- Seals a flat steel deck on the rim of a robot's hull against hose water (IP65), from −20 to +45 °C.
- Datum: the centre of the opening in the rim, x across and y along the hull. The opening is 438 × 234 mm with 10 mm corners.
- The hull is 484 mm wide; neighbouring decks begin at y = ±142.
- Ten M6 screws: x = ±231 at y = 0 and ±129; x = ±88 at y = ±129.
- Round each screw a steel spacer, 12 mm across and 2 mm thick, sets the gap between deck and rim.
- The deck comes off for service.
- One per robot, 100 a year.

The gap is fixed at 2 mm by the spacers, so the seal must be soft enough to fill it without bowing the deck between screws up to 176 mm apart. Closed-cell silicone foam does that, holds out water at its cut edges, and stays soft at −20 °C. A 3 mm sheet is squeezed by a third.

The frame follows the opening exactly, and is 23 mm wide at the sides and 21.5 at the ends. That leaves at least 3.7 mm of foam outside each screw hole. It stops at y = ±138.5, short of the next decks.

The holes are 11.6 mm, slightly under the spacers' 12, so the foam grips them and they stay in place while the deck is lowered.

At 100 a year, laser cutting from sheet needs no die. One piece has no joints to leak.

The part in CadQuery (millimetres):

```python
"""Middle gasket."""

import cadquery as cq

SEAM_Y = 142  # the level deck ends here, fore and aft
DECK_SCREW_X, DECK_SCREW_MID, DECK_SCREW_EDGE = 231, 88, 13
HULL_W = 484
GASKET_T = 3
RIM_BAR = 25
HATCH_W = 438


def slab(w, h, r):
    return cq.Workplane("XY").rect(w, h).extrude(GASKET_T).edges("|Z").fillet(r)


def deck_screws():
    y = SEAM_Y - DECK_SCREW_EDGE
    half = [(DECK_SCREW_X, -y), (DECK_SCREW_X, y), (DECK_SCREW_X, 0), (DECK_SCREW_MID, -y), (DECK_SCREW_MID, y)]
    return [(s * x, y) for s in (-1, 1) for x, y in half]


def make_middle_gasket():
    hatch = slab(HATCH_W, 2 * (SEAM_Y - RIM_BAR), 10)
    return (
        slab(HULL_W, 2 * SEAM_Y - 7, 2)
        .cut(hatch)
        .faces(">Z")
        .workplane(origin=(0, 0, 0))
        .pushPoints(deck_screws())
        .hole(2 * 5.8)  # grips the spacer
    )


result = make_middle_gasket()
```
